This plate closes the lower end of a gauge's removable ring magnet, sets the magnet's height and centre on a steel neck, and feeds its flux to a steel disc inside the neck, 25 to 31 mm above the flange face. From that face, the neck is 29.9 mm across up to a shoulder at 28 mm, then 28.9 mm; the 60 x 32 mm ferrite ring rests at 31 mm; and a jacket of 61.9 mm bore hooks its lip under the plate at 30 mm, leaving a 56.5 mm mouth. An M4 screw at 21.5 mm radius pulls up a 12 mm wide clip, which meets the neck groove's flank at 25.8 mm and slides 1.5 mm outward with two 2 mm pins (23.2 mm out, 4 mm either side, tips at 29.3 mm), each pushed by a 2 x 6 mm spring; 500 a year, used in room air.

The plate has to conduct flux, repeat its position and house the lock. Ferritic stainless 430 is magnetic and needs no plating. The plate is turned from bar, with rim and stepped bore in one chucking so that they run true; the lock is milled.

It is 6 mm thick, level with the disc inside the neck. The bore steps from 30 to 29 mm, and the step lands on the shoulder. Play of 0.1 mm on the diameter lets it slide yet return to centre. A 60.2 mm seat, 2 mm deep, centres the magnet. The jacket's lip catches a 61.8 mm rim, and the 54 mm boss passes its mouth.

A 12.2 mm channel guides the clip. Its floor is 0.25 mm deeper inside 25.5 mm radius, so the clip bears only on the outer heel and on the neck. With the neck at about 14.5 mm, 4/11 of the screw's force draws the plate onto the shoulder. Two 2.2 mm tracks hold the springs, and their outer ends stop the pins after 1.5 mm.

The model, in build123d:

```python
"""Lower pole plate, drawn upside down: z = 0 is the magnet's seat, 31 mm above the flange face, and z runs down towards the flange. The step in its bore sits on the neck's shoulder. The clip runs in a channel and bears on its floor only at the heel."""

import math
from build123d import *

PLAY = 0.1  # sliding fits, off the shaft
EDGE = 0.3  # edge break
M4 = 4
NECK_D = 30
END_D = 29
SHOULDER_Z = 28
MAGNET_D = 60
UNIT_Z, PLATE_D, PLATE_T, PLATE_EDGE = 25, 54, 6, 0.6
PLATE_RIM_T, PLATE_RIM_EDGE = 1, 0.75  # caught under the jacket's lips
MAGNET_SEAT_D, MAGNET_SEAT_DEPTH = MAGNET_D + 2 * PLAY, 2  # centres a ring on each plate
MAGNET_Z = UNIT_Z + PLATE_T
JACKET_D = 63.5
JACKET_WALL = 0.8
JACKET_BORE = JACKET_D - 2 * JACKET_WALL
CLIP_W = 12
CLIP_T = 2.5
LOCK_R = 21.5
CLIP_TRAVEL = 1.5
CHANNEL_W, CHANNEL_DEPTH, HEEL_X, HEEL_H, HEEL_R = CLIP_W + 2 * PLAY, 0.8, 25.5, 0.25, 1
GUIDE_D, GUIDE_L, GUIDE_X, GUIDE_Y = 2, 6, 23.2, 4
SPRING_D = 2
SPRING_FITTED = 6
SPRING_X = GUIDE_X - GUIDE_D / 2 - SPRING_FITTED
TRACK_R, TRACK_DEPTH = SPRING_D / 2 + PLAY, CHANNEL_DEPTH + GUIDE_L - CLIP_T + EDGE  # for pin and spring
TRACK_FROM = SPRING_X + math.sqrt(TRACK_R ** 2 - (SPRING_D / 2) ** 2)
TRACK_TO = GUIDE_X + GUIDE_D / 2 + CLIP_TRAVEL - TRACK_R
GUIDE_SIDES = (-GUIDE_Y, GUIDE_Y)


def half_section(*corners):
    """The sketch of a turned piece, from its corners: (diameter, z) or (diameter, z, chamfer)."""
    with BuildSketch(Plane.XZ) as sketch:
        Polygon(*[(d / 2, z) for d, z, *_ in corners], align=None)
        for d, z, size in (corner for corner in corners if len(corner) == 3):
            chamfer(sketch.vertices().sort_by_distance((d / 2, z))[0], size)
    return sketch.sketch


def pole_plate(*bore):
    """Lies with the magnet's seat on z = 0; `bore` gives the corners of the bore from the outer face inward."""
    rim = JACKET_BORE - PLAY
    return half_section((MAGNET_SEAT_D, 0), (MAGNET_SEAT_D, -MAGNET_SEAT_DEPTH), (rim, -MAGNET_SEAT_DEPTH, EDGE),
                        (rim, PLATE_RIM_T, PLATE_RIM_EDGE), (PLATE_D, PLATE_RIM_T), (PLATE_D, PLATE_T, PLATE_EDGE), *bore)


step_z = MAGNET_Z - SHOULDER_Z
with BuildPart() as plate:
    revolve(pole_plate((NECK_D, PLATE_T, EDGE), (NECK_D, step_z), (END_D, step_z, EDGE / 3), (END_D, 0, EDGE)), Axis.Z)
    with BuildSketch(Plane.XY.offset(PLATE_T)):
        Rectangle(PLATE_D, CHANNEL_W, align=(Align.MIN, Align.CENTER))
    extrude(amount=-CHANNEL_DEPTH, mode=Mode.SUBTRACT)
    with BuildSketch(Plane.XY.offset(PLATE_T)):
        RectangleRounded(HEEL_X, CHANNEL_W, HEEL_R, align=(Align.MIN, Align.CENTER))
    extrude(amount=-CHANNEL_DEPTH - HEEL_H, mode=Mode.SUBTRACT)
    with BuildSketch(Plane.XY.offset(PLATE_T)):
        with Locations([((TRACK_FROM + TRACK_TO) / 2, y) for y in GUIDE_SIDES]):
            SlotCenterToCenter(TRACK_TO - TRACK_FROM, 2 * TRACK_R)
    extrude(amount=-TRACK_DEPTH, mode=Mode.SUBTRACT)
    with Locations((LOCK_R, 0)):
        Hole(M4 / 2)

result = plate.part
```
